The shutter of a DN 200 butterfly valve: it swings 90° and carries 52 kN of water pressure from either side, with up to 400 Nm from the drive. Datum: its front face and the bore axis, x along the shafts.
- Seat: sprung metal lip, touching at 91.3 mm radius, 4.4 mm behind the face. The edge there must be a 96 mm radius sphere centred 34 mm behind the face, and must enter the lip without catching.
- Shafts: two 30 mm stubs, axis 34 mm behind the face and 2 mm above the bore axis, with inner ends at x = 47 and x = -59.
- Taper pins ISO 2339 10 x 60, square to the face, small end flush with it: x = 58 and 77, 11 mm below the shaft axis; x = -77, through the axis.
- Bearing lugs begin at x = ±90.7.
- No leak path along the pins; water to 100 °C; 400 a year.

It is cast in 316, bosses up, solution annealed, then turned on face and edge. A domed back, 32 mm deep in the middle and 12 mm at the rim, puts metal where bending is greatest.

The spherical edge runs to 10 mm behind the face. A 1 mm radius in front and a plain band behind lead it into the lip.

Two bosses hold the stubs. With pressure from behind, the disc hangs on the backs of its bosses, so these are 56 mm wide and leave 16 mm behind the bore. Beside the pin holes I estimate 137 MPa. A channel between the bosses lets one boring bar pass through both, so the bores line up. It cuts the dome down to 18 mm in the middle; beside it about 31 mm is left.

Each pin hole is tapered through disc and shaft together. The bosses stand 65 mm high, so the pins end 5 mm below their backs. In the front face a small groove round each pin takes a seal weld that survives dressing flush.

The model, in CadQuery:

```python
"""Disc. Its front face is z = 0 and z runs toward its back; x runs along the shafts and y points down."""

import math
import cadquery as cq

AXIS_Y, ECCENTRIC = 54, 2  # the shafts' axis behind the valve's front face, from which DISC_Y counts too, and above the bore's axis
DISC_Y, SPHERE_R, DISC_EDGE = 20, 96, 12
EDGE_ROUND, SPHERE_TO = 1, 10  # a radius in front and a plain band behind lead it into the seat
DISC_AXIS = AXIS_Y - DISC_Y
STEP_R, STEP_H, CENTRE_HOLE_D = 45.5, 1, 7
DOME_H, CHANNEL_R, BOSS_W, BOSS_H = 32, 16, 56, 65  # with pressure from behind, the disc hangs on the backs of its bosses
BOSSES = [(46, 88), (-88, -58)]  # from and to along the shafts
PIN_D, PIN_DROP = 10, 11
PIN_L = 60
PIN_TAPER = 1 / 50
PIN_SINK_D = 11.5
WELD_GROOVE = 0.6  # round each pin in the disc's face, so that the seal weld is left when it is dressed flush
MAIN_PINS, SUB_PIN = (58, 77), -77
DISC_PINS = [(x, PIN_DROP - ECCENTRIC) for x in MAIN_PINS] + [(SUB_PIN, -ECCENTRIC)]
SHAFT_D = 30
SHAFT_PLANE = cq.Plane(origin=(0, -ECCENTRIC, DISC_AXIS), xDir=(0, 0, -1), normal=(1, 0, 0))


def turned(profile):
    """A piece revolved about z from its half section [(r, z), ...]."""
    return cq.Workplane("XZ").polyline(profile).close().revolve(360, (0, 0, 0), (0, 1, 0))


def edge_r(z):
    """The disc's radius at z behind its face."""
    return math.sqrt(SPHERE_R**2 - (DISC_AXIS - z) ** 2)


ROUND_CENTRE = cq.Vector(math.sqrt((SPHERE_R - EDGE_ROUND) ** 2 - (DISC_AXIS - EDGE_ROUND) ** 2), EDGE_ROUND)
SPHERE_FROM = DISC_AXIS - (DISC_AXIS - EDGE_ROUND) * SPHERE_R / (SPHERE_R - EDGE_ROUND)


def disc_blank():
    """The domed plate and its two bosses; a channel between them lets one boring bar pass through both."""
    start, end = (edge_r(SPHERE_FROM), SPHERE_FROM), (edge_r(SPHERE_TO), SPHERE_TO)
    sphere_mid = (SPHERE_FROM + SPHERE_TO) / 2
    rise = DOME_H - DISC_EDGE
    dome_r = (end[0] ** 2 + rise**2) / (2 * rise)
    dome_mid = (end[0] / 2, DOME_H - dome_r + math.sqrt(dome_r**2 - (end[0] / 2) ** 2))
    plate = (
        cq.Workplane("YZ")
        .moveTo(0, DOME_H)
        .lineTo(0, -STEP_H)
        .lineTo(STEP_R - STEP_H, -STEP_H)
        .lineTo(STEP_R, 0)
        .lineTo(ROUND_CENTRE.x, 0)
        .tangentArcPoint(start, relative=False)
        .threePointArc((edge_r(sphere_mid), sphere_mid), end)
        .lineTo(end[0], DISC_EDGE)
        .threePointArc(dome_mid, (0, DOME_H))
        .close()
        .revolve(360, (0, 0, 0), (0, 1, 0))
    )
    outlines = [
        cq.Sketch()
        .rect(to - begin, BOSS_W)
        .vertices()
        .fillet(8)
        .moved(cq.Location(cq.Vector((begin + to) / 2, -ECCENTRIC, 0)))
        for begin, to in BOSSES
    ]
    bosses = (
        cq.Workplane("XY", origin=(0, 0, DISC_EDGE))
        .placeSketch(*outlines)
        .extrude(BOSS_H - DISC_EDGE, taper=1.2)
    )
    blank = plate.union(bosses).edges(">Z").fillet(3)
    dome = blank.faces("%SPHERE").faces(">Z").val()
    blank = blank.newObject([edge for wire in dome.innerWires() for edge in wire.Edges()]).fillet(2.5)
    channel = cq.Workplane(SHAFT_PLANE).cylinder(2 * BOSSES[0][0] + 40, CHANNEL_R)
    return blank.cut(channel.cut(bosses))


def pin_r(z):
    """The radius of a pin's hole at z behind the disc's face."""
    return (PIN_D + PIN_TAPER * z) / 2


def pin_hole():
    """Cut in one pass through disc and shaft, clamped together"""
    return turned([(0, 0), (pin_r(0), 0), (pin_r(PIN_L), PIN_L), (0, PIN_L)])


def countersink(r):
    """A 90 degree cone of radius r at z = 0, with its point behind."""
    return turned([(0, 0), (r, 0), (0, r)])


disc = disc_blank()
disc = disc.cut(countersink(CENTRE_HOLE_D / 2).translate((0, 0, -STEP_H)))
disc = disc.cut(cq.Workplane(SHAFT_PLANE).cylinder(2 * SPHERE_R, SHAFT_D / 2))
for x, y in DISC_PINS:
    disc = disc.cut(pin_hole().translate((x, y, 0)))
    disc = disc.cut(countersink(PIN_D / 2 + WELD_GROOVE).translate((x, y, 0)))
    disc = disc.cut(
        cq.Workplane("XY", origin=(x, y, PIN_L)).circle(PIN_SINK_D / 2).extrude(2 * (BOSS_H - PIN_L))
    )

result = disc
```
